This half of a toy robot's right leg faces the other leg and takes the hip's torque.

All distances are inward from the seam between the halves, or from the hip axis.

- Hip post: a hexagon, 7.4 mm across flats with one corner cut by 0.6 mm, from 3.5 to 13 mm; then 9 mm round. The cut corner points 40° forward of upright. A 2 mm screw pulls the post's end against this part.
- Pelvis: its wall is at 15.7 mm, in a 13.6 mm recess, and this part turns against it. A block hangs beyond 9.5 mm from the seam, down to 8.9 mm above the axis.
- Outer half: a 6.4 mm tube on the axis reaches 2 mm past the seam, and a 4 mm boss, 26 mm below, reaches 1 mm. A 2 × 8 mm screw enters the boss from this side, its head seated at 3 mm.
- Foot: seat 39.3 mm below the axis, with an M2 nut above it. Its M2 screw rises in the seam, straight below the axis. A 2.4 mm pin on the foot, 1.8 mm high, stands in the seam 5.5 mm ahead of the screw and keeps the foot from turning.
- Load: 0.45 N m of torque about the hip axis, with the leg on its stop; and 25 N sideways on the sole, 58 mm below the axis, which bends the hip with 1.45 N m.
- Gloss black, 30,000 a year.

The post's hexagon settles the core of this part: a socket 7.45 mm across flats inside an 11.6 mm boss, with the same corner filled so that the leg can't go on turned. Its floor is 1.5 mm thick. The outer half's tube stands on the other side of it, and the screw clamps floor, tube and post in one line.

Toward the pelvis the leg steps down to clear the hanging block. The hip disc, 27 mm across, ends about 9 mm from the seam. A 17 mm hub passes under the block, and a 13 mm nose runs in the recess against the wall. The nose is bored 9.2 mm for the post's round part. That has 0.1 mm of play a side against the hexagon's 0.025 mm, so the hexagon takes the bending: 6 × 1450 / (7.4 × 9.5²) = 13 MPa at the socket's ends, where ABS yields at about 40 MPa.

In the shin, a shallow 4.2 mm seat centres the outer half's boss, and a deep well sinks the screw's head. Half of the ankle nut's pocket lies below.

ABS gives the gloss. The part is injection moulded along the hip axis with 2 mm walls, thinned to 1.4 mm round the hub, so socket, well and nose all draw straight.

CAD program (CadQuery, mm):

```python
"""Right inner leg."""

import math
import cadquery as cq

LEG_X = 26.5
HIP_RANGE = (-20, 100)
WALL = 2
THIN_WALL = 1.6
RIB = 1.1
STOP_WALL = 1.2
DRAFT, RIB_DRAFT, LEAD_IN = 1, 0.6, 0.3
SLIP = 0.05
EASE = 0.1
CLEAR_D = 2.2
BOSS_D = 4
WELL_D, WELL_TUBE_D, WELL_FLOOR = 4.2, 6.4, 2
NUT_AF, NUT_H = 4, 1.6  # ISO 4032 M2
KEY_CUT = 0.6  # off one corner of each hexagon, so that it fits one way only
PELVIS_SEAT = 10.8
HIP_JOURNAL_D = 9
HIP_JOURNAL_END = 13.5
HIP_KEY_AF = 7.4
HIP_KEY_END = 23
HIP_LUG_TURN = sum(HIP_RANGE) / 2
DISC_D, DISC_HALF, LEG_GROOVE = 27, 9, 0.5
HUB_D, HUB_END, HUB_NOSE_D, HUB_NOSE = 17, 13.1, 13, LEG_X - PELVIS_SEAT
SHIN_END, CHEEK = -39.3, 12.8
SHIN = [(10.4, SHIN_END, 2.4), (13.6, -26, 26), (11.2, -15, 6), (13.3, -1.4, 2.4), (-13.3, -1.4, 2.4), (-11.4, -15, 1.5), (-16.4, -27, 20),
        (-10.6, SHIN_END, 2.4)]
SHIN_CHEEK = [(5, -35.6, 2.4), (8.4, -25, 16), (6.6, -16, 4), (5.8, -11.8, 2.2), (-5.8, -11.8, 2.2), (-6.4, -16, 1.5), (-9, -24, 12),
              (-4.8, -35.6, 2.4)]
SHIN_CREASE = [(-12.4, -14.3, 0), (-13, -15.9, 0), (-11, -15.4, 0)]  # along the top of the front plate
SHIN_SCREW, HIP_SOCKET_D, HIP_FLOOR, SPIGOT_H = (0, -26), 11.6, 1.5, 1
ANKLE_PIN = (-5.5, 2.4)


def tan(degrees):
    return math.tan(math.radians(degrees))


def polar(r, degrees):
    return r * math.cos(math.radians(degrees)), r * math.sin(math.radians(degrees))


def oblong(w, h, x=0, y=0):
    return [(x + w / 2, y - h / 2, 0), (x + w / 2, y + h / 2, 0), (x - w / 2, y + h / 2, 0), (x - w / 2, y - h / 2, 0)]


def hexagon(across_flats, turn, cut):
    """The corner that points along turn is taken off."""
    r = across_flats / math.sqrt(3)
    x, y = polar(r - cut, turn)
    dx, dy = polar(cut * math.sqrt(3), turn + 90)
    return [(x - dx, y - dy, 0), (x + dx, y + dy, 0), *((*polar(r, turn + 60 * k), 0) for k in range(1, 6))]


def between(first, last, share):
    return [tuple(a + (b - a) * share for a, b in zip(p, q)) for p, q in zip(first, last)]


def outline(corners, offset=0, inset=0, plane="YZ"):
    """A closed wire through corners (x, y, radius) of the plane, anticlockwise, drawn in by inset."""
    points, bends = [cq.Vector(x, y) for x, y, _ in corners], []
    for k, (point, (_, _, radius)) in enumerate(zip(points, corners)):
        a, b = (point - points[k - 1]).normalized(), (points[(k + 1) % len(points)] - point).normalized()
        turn = math.atan2(a.cross(b).z, a.dot(b))
        point = point + cq.Vector(-a.y - b.y, a.x + b.x) * (inset / (1 + a.dot(b)))
        radius = radius and max(radius - inset * math.copysign(1, turn), min(radius, 0.4))
        run = radius * math.tan(abs(turn) / 2)
        bends.append((point - a * run, point + (b - a).normalized() * (radius * (1 / math.cos(turn / 2) - 1)), point + b * run))
    wire = cq.Workplane(plane).workplane(offset=offset).moveTo(bends[0][0].x, bends[0][0].y)
    for k, (start, middle, end) in enumerate(bends):
        if k:
            wire = wire.lineTo(start.x, start.y)
        if (end - start).Length > 1e-6:
            wire = wire.threePointArc(middle, end)
    return wire.close()


def rod(d, x0, x1):
    return cq.Workplane("YZ", origin=(x0, 0, 0)).circle(d / 2).extrude(x1 - x0)


def turned(profile):
    """Revolves a profile of corners (radius, height) or (radius, height, fillet) about the X axis."""
    return outline([(*p, 0)[:3] for p in profile], plane="YX").revolve(360, (0, 0, 0), (0, 1, 0))


def post(d, tip, root):
    """A boss, or the core of a well: d at its tip, drafted out toward its root."""
    return turned([(0, tip), (d / 2, tip), (d / 2 + (root - tip) * tan(DRAFT), root), (0, root)])


def rib(corners, tip, root):
    """A rib or block, or the core of a pocket: that outline at its tip, drafted out toward its root."""
    base = outline(corners, root, -abs(root - tip) * tan(RIB_DRAFT))
    return cq.Workplane(obj=cq.Solid.makeLoft([outline(corners, tip).val(), base.val()], True))


def faceted(rows):
    """Lofts straight through rows (corners, x, inset, blend); each crease is rounded over blend to either side."""
    def mix(a, b, share):
        return between(a[0], b[0], share), a[1] + (b[1] - a[1]) * share, a[2] + (b[2] - a[2]) * share

    def toward(a, b, length):
        return mix(a, b, length / math.hypot(b[1] - a[1], abs(b[2] - a[2]) + max(math.dist(p[:2], q[:2]) for p, q in zip(a[0], b[0])) / 2))

    runs, last = [], rows[0][:3]
    for before, row, after in zip(rows, rows[1:], rows[2:] + [None]):
        blend = row[3] if len(row) > 3 else 0
        start = toward(row, before, blend) if blend else row[:3]
        runs.append([last, start])
        last = start
        if blend:
            last = toward(row, after, blend) if after else (row[0], row[1], row[2] + blend)
            runs.append([start, mix(mix(start, last, 0.5), row, 0.5), last])
    skins = [cq.Solid.makeLoft([outline(*row).val() for row in run], len(run) == 2).Faces() for run in runs]
    shell = cq.Shell.makeShell([skins[0][-2], *(f for skin in skins for f in skin[:-2]), skins[-1][-1]])
    return cq.Workplane(obj=cq.Solid.makeSolid(shell).fix())


def screw_well(joint, mouth):
    """The well that sinks a screw's head to just short of the joint face, with its clearance hole."""
    return post(WELL_D, joint + WELL_FLOOR, mouth).union(rod(CLEAR_D, joint - 2, joint + WELL_FLOOR + 1))


HIP_SOCKET = LEG_X - HIP_KEY_END  # floor of the hexagon socket, from the leg's seam

r = DISC_D / 2
joint, nut = HIP_SOCKET - HIP_FLOOR, SHIN_END + WALL
screw = (0, *SHIN_SCREW)

room = (
    faceted([(SHIN, 0, WALL), (SHIN, DISC_HALF - 1.2, WALL + 0.15), (SHIN_CHEEK, CHEEK - WALL, WALL / 2)])
    .union(turned([(0, 0), (r - WALL, 0), (r - WALL - 0.15, DISC_HALF - THIN_WALL, 0.6), (HUB_D / 2 - STOP_WALL, DISC_HALF - THIN_WALL),
                   (HUB_D / 2 - STOP_WALL - 0.2, HUB_END - WALL), (0, HUB_END - WALL)]))
    .cut(post(HIP_SOCKET_D, joint - SPIGOT_H, 20))
    .cut(post(WELL_TUBE_D, 0, 20).translate(screw))
    .cut(rib(oblong(NUT_AF + 2 * RIB + 0.2, 2 * (NUT_H + RIB + 0.2), 0, nut), 0, 20))
)

shin = faceted([(SHIN, 0, LEG_GROOVE * 0.6), (SHIN, LEG_GROOVE, 0), (SHIN, DISC_HALF - 0.3, 0.15, 0.6), (SHIN_CHEEK, CHEEK, 0, 0.9)])
shell = (
    turned([(0, 0), (r - LEG_GROOVE, 0), (r, LEG_GROOVE), (r - 0.15, DISC_HALF + 0.1, 0.9), (HUB_D / 2 + 0.1, DISC_HALF + 0.2),
            (HUB_D / 2, HUB_END, 1.4), (HUB_NOSE_D / 2 + 0.05, HUB_END), (HUB_NOSE_D / 2, HUB_NOSE, 0.6), (0, HUB_NOSE)])
    .union(shin)
    .cut(rib(SHIN_CREASE, -1, CHEEK))
    .cut(room)
)

nut_y = nut + NUT_H / 2 + EASE
shell = (
    shell
    .cut(cq.Workplane("YZ", origin=(-1, 0, nut_y)).rect(NUT_AF + 2 * SLIP, NUT_H + 2 * EASE).extrude(2.5))
    .cut(rib(oblong(2.8, NUT_H + 0.05, 0, nut_y), 7.5, 1))
)

# For the screw, and for the pin that keeps the foot from turning.
pin_y, pin_d = ANKLE_PIN
ankle = cq.Workplane("XY", origin=(0, 0, SHIN_END - 1))
shell = (
    shell
    .cut(ankle.circle(CLEAR_D / 2).extrude(6.5))
    .cut(ankle.center(0, pin_y).circle(pin_d / 2 + EASE).extrude(WALL + 1.5))
)

mouth, floor = HIP_JOURNAL_D / 2 + EASE, LEG_X - HIP_JOURNAL_END - 2 * EASE
result = (
    shell
    .cut(turned([(0, floor), (mouth - SLIP, floor), (mouth, HUB_NOSE - LEAD_IN), (mouth + LEAD_IN, HUB_NOSE), (0, HUB_NOSE)]))
    .cut(rib(hexagon(HIP_KEY_AF + SLIP, 90 + HIP_LUG_TURN, KEY_CUT), HIP_SOCKET, floor + 1))
    .cut(rod(CLEAR_D, 0, HIP_SOCKET))
    .cut(rod(WELL_TUBE_D + 2 * EASE, 0, joint))
    .cut(screw_well(SPIGOT_H, 20).translate(screw))
    .cut(rod(BOSS_D + 2 * EASE, -1, SPIGOT_H).translate(screw))
)
```
